A small aircraft's tailplane, 964 mm wide between its two fins, needs a leading edge that joins its upper and lower skins. The section is the same across the whole width and symmetric. From the foremost point, each face follows a Bezier curve with poles (0, 0), (0, 11), (35, 26.6), (117, 20.5) mm.

The skins are 1 mm thick and must end flush with the leading edge. Six ribs, at 100, 275 and 450 mm either side of the middle, butt against it from behind. The whole tailplane, 300 mm in chord, carries up to 540 N. It flies in rain and is knocked in handling. Production is 30 a year.

With one section over the full width, a length of profiled moulding is the simplest answer: spruce, sawn to 964 mm and painted. Its grain runs along the span, the way it bends between ribs up to 200 mm apart.

The section is a crescent. Its outer face runs back 6 mm. Behind that, a rebate 1.1 mm deep reaches to 15 mm on both faces, which takes the skin and a 0.1 mm glue line, so the joint can be painted over. The wood is 2.5 mm thick under the skins and 3.6 mm at the front, where knocks land. The hollow back saves weight far behind the aircraft's balance point and gives the ribs a seat.

The part in build123d (millimetres):

```python
"""Tail nose."""

import functools
import math
from build123d import *

BOND = 0.1
THIN_PLY = 1
SKIN = THIN_PLY
NOSE_STRIP = (6, 15)
NOSE_WALL = 2.5
TAIL_HALF = 482
TAIL = ((0, 0), (0, 11), (35, 26.6), (117, 20.5))


def bezier(poles, t):
    """Point and unit tangent, as complex numbers."""
    while len(poles) > 2:
        poles = [a + (b - a) * t for a, b in zip(poles, poles[1:])]
    return poles[0] + (poles[1] - poles[0]) * t, (poles[1] - poles[0]) / abs(poles[1] - poles[0])


@functools.cache
def surface_points(poles, end, inset, scale, count, start=0):
    """One side of an aerofoil from X = start to X = end (at full scale), inset from the outside."""
    up, poles = math.copysign(1, poles[1][1]), [complex(*p) for p in poles]
    first, last = (next((k / 1000 for k in range(1000) if bezier(poles, k / 1000)[0].real >= x), 1) for x in (start, end))
    spots = [bezier(poles, first + (last - first) * k / count) for k in range(count + 1)]
    p, tangent = spots[-1]
    if end > poles[-1].real + 0.01:
        spots.append((p + tangent * (end - p.real) / tangent.real, tangent))
    return [(q.real, q.imag) for q in (p * scale - 1j * t * up * inset for p, t in spots)]


def surface(poles, end, inset=0, scale=1, count=16, start=0):
    spots = surface_points(poles, end, inset, scale, count, start)
    curve = Edge.make_spline([Vector(p) for p in spots[:count + 1]], parameters=list(range(count + 1)))
    return [curve, *(Edge.make_line(spots[count], p) for p in spots[count + 1:])]


def flipped(poles):
    return tuple((x, -z) for x, z in poles)


def nose_section(upper, lower, wall, scale=1):
    """The leading edge's strip: a crescent with a rebate for each skin."""
    (lap, end), edges = NOSE_STRIP, []
    for poles in (upper, lower):
        face, land, inside = (surface(poles, to, inset, scale, 8, start)[0] for start, to, inset in ((0, lap, 0), (lap, end, SKIN + BOND), (0, end, SKIN + BOND + wall)))
        edges += [face, Edge.make_line(face @ 1, land @ 0), land, Edge.make_line(land @ 1, inside @ 1), inside]
    return Wire(edges)


section = nose_section(TAIL, flipped(TAIL), NOSE_WALL)
length = 2 * TAIL_HALF

with BuildPart() as part:
    with BuildSketch(Plane.XZ):
        add(Face(section))
    extrude(amount=length / 2, both=True)

result = part.part
```
